- Forearm of a wafer robot, 600 a year. Datum: elbow axis at the link's underside; the wrist is at x 160.
- Elbow: the link clamps the inner ring of a bearing, bore 40, whose top is at z −2.5, by six M3 screws on a 34 circle into a shaft below.
- A fixed post rises through the elbow in a ball bearing 24 outside and 5 wide, which must not fight the first. It carries a pulley 28 across, fitted from above.
- A belt 9 wide at z 13.5 runs to a pulley 57 across at the wrist, fitted from below. Two idlers 22 across press on its back, on M3 screws at x 82, y ±18.4.
- A lid 1.52 thick closes the trough, on four M3 screws. A cap closes the well, held by two M3 set screws through the wall. A jig's pin, 3 across, enters the top at x −40.
- Wrist: a crossed roller bearing, 55 outside and 10 wide, lower face at z 21.5, with a clamp ring 69 across below it.
- Below the elbow, a boss ends at z −1 with a sealing rib of 80 mean diameter.
- The hand turns on the wrist. Its hub, 66 across, begins at z 34, with a sealing rib of 63 mean diameter down to z 32. On the upper arm the hand's bracket sweeps over the link above z 36, with screw heads down to 34.3. The other arm's hand passes above z 54.
- Tilting load: 10 N m at the elbow, 5 at the wrist.

The two pulleys go in from opposite sides, and that shapes the link. A well 60 across opens upward at the elbow; a trough 64 wide opens downward and runs to the wrist. Both are milled in 6061.

The body is 27 high under a 3 roof. Only at the wrist does a boss rise to 33, to hold the bearing under a 1.5 lip; it stays 1 below the hand's hub, whose rib runs in a groove in its top, and 3 below the hand's bracket. The seat is 9.75 deep, so the clamp ring meets the bearing first.

At the elbow a hub 47 across reaches down 2.5 onto the bearing's inner ring, with a short spigot in its bore. The post's bearing has a sliding seat with 0.5 to spare beneath, so it steadies the post sideways and carries no thrust.

Walls of about 11 × 25 stand beside the trough. Alone they see 10,000 × 12.7 / 30,000 = 4 MPa. The 4 floor that joins them to the hub is the weaker place, as it is open toward the trough: 10 N m round its arc of radius 26.7 gives up to about 9 N/mm, and 9 × 3.25 × 6 / 4² = 11 MPa. Where the lid's recess leaves 2.5 it is under 30, and 6061-T6 yields at 240. A groove in the underside takes the rib.

The model, in build123d:

```python
"""Second link. A well from above for the post pulley, a trough from below for the belt, and the seat of the wrist's bearing."""

import math
from types import SimpleNamespace
from build123d import *

UP, DOWN = 1, -1
CENTRE = [(0, 0)]


def polar(radius, angle, about=(0, 0)):
    return about[0] + radius * math.cos(math.radians(angle)), about[1] + radius * math.sin(math.radians(angle))


def circle_of(diameter, count, start=0, about=(0, 0)):
    return [polar(diameter / 2, start + 360 * k / count, about) for k in range(count)]


def grid(xs, ys):
    return [(x, y) for x in xs for y in ys]


def pair(offset, middle=0):
    return middle - offset, middle + offset


PITCH = {2.5: 0.45, 3: 0.5, 4: 0.7, 5: 0.8, 6: 1}
CLEAR = {2.5: 2.9, 3: 3.4, 4: 4.5, 5: 5.5, 6: 6.6}
THIN_SHEET = 1.52
SLIP = 0.04
NIP = 0.25  # a crossed roller bearing stands this proud of its seat, so that the clamp ring also presses one that is 0.1 under width; screws at 0.4 N m
LEAD_IN = 0.5  # chamfer on bores and spigots
EDGE = 0.5
CORNER = 3.5  # inside corners of milled pockets
LABYRINTH = SimpleNamespace(rib=1.5, high=2, groove=3, deep=THIN_SHEET)  # at each arm joint a rib runs in a groove without touching
ELBOW_BEARING = SimpleNamespace(bore=40, od=65, width=10, track=52, roller=3.8, shoulder=47, lip=58, ring=77.6, bolts=70.5)  # crossed rollers, size 4010
WRIST_BEARING = SimpleNamespace(bore=30, od=55, width=10, track=42.1, roller=3.8, shoulder=37, lip=48, ring=69, bolts=62)  # crossed rollers, size 3010
BALL_BEARINGS = {684: (4, 5.6, 9, 4), 6000: (10, 15.1, 26, 8), 6001: (12, 17.1, 28, 8), 6800: (10, 12.9, 19, 5), 6801: (12, 14.9, 21, 5), 6802: (15, 17.9, 24, 5)}  # bore, inner ring, outside, width
HTD3 = SimpleNamespace(pitch=3, width=9, back=0.8, land=0.38, tooth=[(0.35, 1.12), (0.78, 0.65), (0.92, 0)], groove=1.9, depth=1.28, face=10.3, flange=1.2, hub=7.5)
PLATE_TOP = 580  # the robot's mounting plate; here only the step between the two links' levels counts
LINK = 160
ELBOW = WRIST = (LINK, 0)  # the far joint of either link; this link's own elbow is at the origin
FIRST_Z = PLATE_TOP + 240
BOSS_TOP = 33  # of the elbow's boss on the first link and the wrist's on the second
ROOF = 3
ELBOW_SEAL, WRIST_SEAL = 80, 63  # the labyrinths' diameters
JIG_D = 3
JIG_DEPTH = 4
PULLEY_WIDTH = 10
BEARING_Z = 21.5
ELBOW_SCREWS = circle_of(34, 6, 30)
IDLER_GAP = 0.5
SECOND_Z = PLATE_TOP + 274
SECOND_HEIGHT, ELBOW_RADIUS, WRIST_RADIUS, WRIST_BOSS, SECOND_EDGE = 27, 45, 40, 72, 1.5
CAP_SCREW_Z, CAP_SCREW_ANGLES = 9, pair(36, 180)
SECOND_JIG_HOLES = [(-40, 0)]
WELL_D, WELL_FLOOR, TROUGH_START, TROUGH_WIDTH = 60, 4, 20, 64
HUB_SPIGOT = 2
LID_RIM = 1.2
SECOND_LID_CORNER = (23, 36.5, 6)  # centre and radius
SECOND_LID_SCREWS = grid([56], pair(37.5)) + grid([124], pair(35.5))
POST_TEETH, WRIST_TEETH, SECOND_BELT, SECOND_BELT_Z = 30, 60, 154, 13.5
SECOND_IDLER = SimpleNamespace(x=80, bearing=6800, width=PULLEY_WIDTH, roller=22, opening=17, throw=2, boss=12, land=12.6, screw=3, length=20, seat=-10, thread=5.5, lid=-SECOND_BELT_Z)
POST_FLOAT = 0.5  # under the post bearing's outer ring, which slides in its seat
LINK_STEP = SECOND_Z - FIRST_Z


def rod(d, z0, z1, at=CENTRE, on=Plane.XY, mode=Mode.ADD):
    """Cylinders between two levels of the plane `on`."""
    with Locations(*[on.location * Pos(x, y, (z0 + z1) / 2) for x, y in at]):
        Cylinder(d / 2, abs(z1 - z0), mode=mode)


def bore(d, z0, z1, at=CENTRE, on=Plane.XY):
    rod(d, z0, z1, at, on, Mode.SUBTRACT)


def tap(size, z, depth, at=CENTRE, on=Plane.XY):
    """Blind tapped holes from level z; the drill goes two pitches further. A negative depth goes down."""
    bore(size, z, z + depth, at, on)
    bore(size - PITCH[size], z, z + depth + math.copysign(2 * PITCH[size], depth), at, on)


def lead_in(d, mouth, way, at=CENTRE, on=Plane.XY):
    """Chamfers the mouth of a bore that runs `way` from it."""
    with Locations(*places(at, mouth, way, on)):
        Cone(d / 2, d / 2 + LEAD_IN, LEAD_IN, align=(Align.CENTER, Align.CENTER, Align.MAX), mode=Mode.SUBTRACT)


def places(at, z, way=DOWN, on=Plane.XY):
    """Where screws stand: heads at level z, shanks pointing `way`."""
    return [on.location * Pos(x, y, z) * Rot(180 * (way == UP), 0, 0) for x, y in at]


def slab(face, z0, z1, on=Plane.XY, mode=Mode.ADD):
    """A flat outline extruded between two levels of the plane `on`."""
    extrude(on.offset(min(z0, z1)).location * face, amount=abs(z1 - z0), dir=on.z_dir, mode=mode)


def pocket(face, z0, z1, on=Plane.XY):
    slab(face, z0, z1, on, Mode.SUBTRACT)


def labyrinth_groove(d, z, way, at=(0, 0)):
    pocket(annulus(d, LABYRINTH.groove, at), z, z + way * LABYRINTH.deep)


def rim(part, z):
    """The outer edges of the largest flat face at level z."""
    return max((f for f in part.faces().filter_by(Plane.XY) if abs(f.center().Z - z) < 1e-4), key=lambda f: f.area).outer_wire().edges()


def radial(angle):
    """The upright plane through the axis that looks outward at this angle."""
    return Plane((0, 0, 0), (*polar(1, angle + 90), 0), (*polar(1, angle), 0))


def joined(bends):
    """A face from corners, each one point or the three points of an arc, with straight lines between."""
    edges = []
    for bend, following in zip(bends, bends[1:] + bends[:1]):
        if len(bend) == 3:
            edges.append(Edge.make_three_point_arc(*bend))
        if (Vector(bend[-1]) - Vector(following[0])).length > 1e-6:
            edges.append(Edge.make_line(bend[-1], following[0]))
    return Face(Wire(edges))


def outline(*corners):
    """A polygon through (x, y) or (x, y, corner radius)."""
    bends = []
    for k, corner in enumerate(corners):
        here = Vector(corner[:2])
        if len(corner) == 2 or not corner[2]:
            bends.append([here])
            continue
        back, ahead = ((Vector(corners[(k + step) % len(corners)][:2]) - here).normalized() for step in (-1, 1))
        half = math.acos(back.dot(ahead)) / 2
        run, bulge = corner[2] / math.tan(half), corner[2] / math.sin(half) - corner[2]
        bends.append([here + back * run, here + (back + ahead).normalized() * bulge, here + ahead * run])
    return joined(bends)


def oblong(xs, ys, radius=0):
    return outline((xs[0], ys[0], radius), (xs[1], ys[0], radius), (xs[1], ys[1], radius), (xs[0], ys[1], radius))


def disc(d, at=(0, 0)):
    return Pos(*at) * Face(Wire.make_circle(d / 2))


def annulus(d, width, at=(0, 0)):
    """A ring of this mean diameter."""
    return (disc(d + width, at) - disc(d - width, at)).faces()[0]


def wraps(wheels):
    """A band runs anticlockwise round wheels (x, y, radius; negative for one outside it): the angle at which it meets each, and its wrap."""
    leaves = [math.degrees(math.atan2(b[1] - a[1], b[0] - a[0]) - math.acos((a[2] - b[2]) / math.dist(a[:2], b[:2]))) for a, b in zip(wheels, wheels[1:] + wheels[:1])]
    return [(leaves[k - 1], (leaves[k] - leaves[k - 1]) % math.copysign(360, wheel[2])) for k, wheel in enumerate(wheels)]


def hull(*wheels):
    return joined([[polar(r, meets + wrap * f, (x, y)) for f in (0, 0.5, 1)] for (x, y, r), (meets, wrap) in zip(wheels, wraps(wheels))])


def pitch_radius(kind, teeth):
    return teeth * kind.pitch / (2 * math.pi)


class BeltDrive:
    """A pulley at the origin, a second on +x, and perhaps an idler on the back of each run: both together make the belt taut, one against the other turns the second pulley."""

    def __init__(self, kind, teeth, first, second, centres, idler=None):
        self.kind, self.teeth, self.idler = kind, teeth, idler
        near, far = self.wheels = ((0, 0, pitch_radius(kind, first)), (centres, 0, pitch_radius(kind, second)))
        if idler:
            roller = idler.roller / 2 + kind.back
            tight, slack = roller, min(near[2], far[2]) + roller
            for _ in range(30):
                y = (tight + slack) / 2
                self.wheels = (near, (idler.x, -y, -roller), far, (idler.x, y, -roller))
                tight, slack = (y, slack) if sum(arc + run for *_, arc, run in self.legs()) > teeth * kind.pitch else (tight, y)
            self.idlers, self.idler_screws = (grid([x], pair(y)) for x in (idler.x, idler.x + idler.throw))
        legs, k = self.legs(), self.wheels.index(far)
        self.start = math.radians(-legs[0][1]) * near[2] % kind.pitch  # from where the belt meets the first pulley to its first tooth
        between = sum(arc + run for *_, arc, run in legs[:k])
        self.phase = (legs[k][1] + math.degrees((self.start - between) / far[2])) % (360 / second)  # a groove of the second pulley

    def legs(self):
        """For each wheel: the angle of arrival, the wrap, its length, and the straight run that follows."""
        following = self.wheels[1:] + self.wheels[:1]
        return [(a, meets, wrap, math.radians(wrap) * a[2], math.sqrt(math.dist(a[:2], b[:2]) ** 2 - (a[2] - b[2]) ** 2)) for a, b, (meets, wrap) in zip(self.wheels, following, wraps(self.wheels))]

    def point(self, along, inside):
        along %= self.teeth * self.kind.pitch
        legs = self.legs()
        for leg in legs:
            (x, y, r), meets, wrap, arc, run = leg
            if along < arc:
                return polar(r - inside, meets + wrap * along / arc, (x, y))
            if along < arc + run or leg is legs[-1]:
                return polar(along - arc, meets + wrap + 90, polar(r - inside, meets + wrap, (x, y)))
            along -= arc + run


SECOND_DRIVE = BeltDrive(HTD3, SECOND_BELT, POST_TEETH, WRIST_TEETH, LINK, SECOND_IDLER)


def bearing_seat(b):
    """The outer ring of a crossed roller bearing goes in from below, against a lip."""
    bore(b.od, BEARING_Z, BEARING_Z + b.width, [ELBOW])
    lead_in(b.od, BEARING_Z + NIP, UP, [ELBOW])
    bore(b.lip, BEARING_Z, BOSS_TOP, [ELBOW])
    tap(3, BEARING_Z, 6.5, circle_of(b.bolts, 6, 0, ELBOW))


def idler_bosses(drive, belt_z, roof):
    i = drive.idler
    face = belt_z + i.width / 2 + IDLER_GAP
    rod(i.boss, face, roof, drive.idler_screws)
    tap(i.screw, face, i.thread, drive.idler_screws)


def second_outline(inset=0):
    return hull((0, 0, ELBOW_RADIUS - inset), (*WRIST, WRIST_RADIUS - inset))


def past_hub(face, radius, hub=ELBOW_BEARING.shoulder):
    """What a circle round the elbow leaves of an outline, with the two new corners rounded."""
    rest = (face - disc(hub).rotate(Axis.Z, 180)).faces()[0]
    return rest.fillet_2d(radius, [v for v in rest.vertices() if abs(math.hypot(v.X, v.Y) - hub / 2) < 1e-4])


def second_lid_outline(gap=0):
    x, y, corner = SECOND_LID_CORNER
    return hull(*[(x, side * y, corner - gap) for side in (1, -1)], (*WRIST, WRIST_RADIUS - LID_RIM - gap))


def trough(end):
    return oblong((TROUGH_START, end), pair(TROUGH_WIDTH / 2), 6)


b, roof, (*_, race, wide) = ELBOW_BEARING, SECOND_HEIGHT - ROOF, BALL_BEARINGS[6802]
hub = BEARING_Z + b.width - LINK_STEP
with BuildPart() as link:
    slab(second_outline(), 0, SECOND_HEIGHT)
    fillet(rim(link, SECOND_HEIGHT), SECOND_EDGE)
    rod(WRIST_BOSS, SECOND_HEIGHT, BOSS_TOP, [WRIST])
    chamfer(rim(link, BOSS_TOP), EDGE)
    rod(b.shoulder, hub, 0)
    rod(b.bore - SLIP, hub - HUB_SPIGOT, hub)
    chamfer(rim(link, hub - HUB_SPIGOT), LEAD_IN)
    pocket(past_hub(second_lid_outline(), CORNER), 0, THIN_SHEET)
    labyrinth_groove(ELBOW_SEAL, 0, UP)
    labyrinth_groove(WRIST_SEAL, BOSS_TOP, DOWN, WRIST)
    pocket(past_hub(trough(LINK), CORNER), 0, BEARING_Z + NIP)
    pocket(past_hub(trough(LINK - WRIST_BOSS / 2), CORNER), 0, roof)
    bore(WRIST_BEARING.ring + 1, 0, BEARING_Z + NIP, [WRIST])
    bore(WELL_D, WELL_FLOOR, SECOND_HEIGHT)
    lead_in(WELL_D, SECOND_HEIGHT, DOWN)
    bore(race + SLIP, WELL_FLOOR - wide - POST_FLOAT, WELL_FLOOR)
    lead_in(race + SLIP, WELL_FLOOR, DOWN)
    bore(race - 2, hub - HUB_SPIGOT, WELL_FLOOR)
    bore(CLEAR[3], hub - HUB_SPIGOT, WELL_FLOOR, ELBOW_SCREWS)
    bearing_seat(WRIST_BEARING)
    idler_bosses(SECOND_DRIVE, SECOND_BELT_Z, roof)
    tap(3, THIN_SHEET, 6, SECOND_LID_SCREWS)
    bore(JIG_D, SECOND_HEIGHT - JIG_DEPTH, SECOND_HEIGHT, SECOND_JIG_HOLES)
    for angle in CAP_SCREW_ANGLES:
        bore(3, WELL_D / 2 - 1, ELBOW_RADIUS, [(0, CAP_SCREW_Z)], radial(angle))  # M3

result = link.part
```
